A driverless stacker's chassis has an upright rear wall standing on a base plate. The mast behind it pulls the top of the wall backwards. This part braces the wall's foot, one near each side.

Measured from the wall's rear face and the base plate's top:
- Wall and base plate are both 20 thick steel. The base plate runs 180 behind the wall.
- The mast's foot stands 200 behind the wall, from 120 to 255 up.
- A socket in the wall begins 797 up.
- Worst pull: 13 kN per side, backwards, 936 up, with the load carried straight ahead. Side frames share it, but do not count on them at the foot.
- Indoor use, painted with the chassis.
- 120 a year.

The brace has to turn a pull at the wall's top into the base plate. A flat plate on edge, welded to both, does that with one cut and no bend, so it is laser-cut from 20 mm S355 like its neighbours.

It uses the whole 180 of base plate, which leaves 20 to the mast's foot. If it carried the pull alone, its foot would see 13 kN x 936 mm = 12.2 kN·m on 20 x 180² / 6 = 108,000 mm³, or 113 MPa. That is well under the 345 at which this thickness yields.

It keeps its full depth to 385 up. From there the top edge slopes to meet the wall at 505, so the stiffness tapers off instead of ending at a step. That also stays far below the socket.

CAD program (OpenSCAD, mm):

```openscad
// Gusset, drawn lying flat: x runs backwards, with the wall's rear face at -465; y runs up, with the base plate's top at 65; z is the thickness.

$fn = 96;

PLATE = 20;  // the usual plate of chassis, mast and head
BASE_Z = 45;
BASE_TOP = BASE_Z + PLATE;
BODY_REAR = -465;
BASE_REAR = -285;

linear_extrude(height = PLATE)
    polygon([
        [BODY_REAR, BASE_TOP],
        [BASE_REAR, BASE_TOP],
        [BASE_REAR, 450],
        [BODY_REAR, 570]
    ]);
```
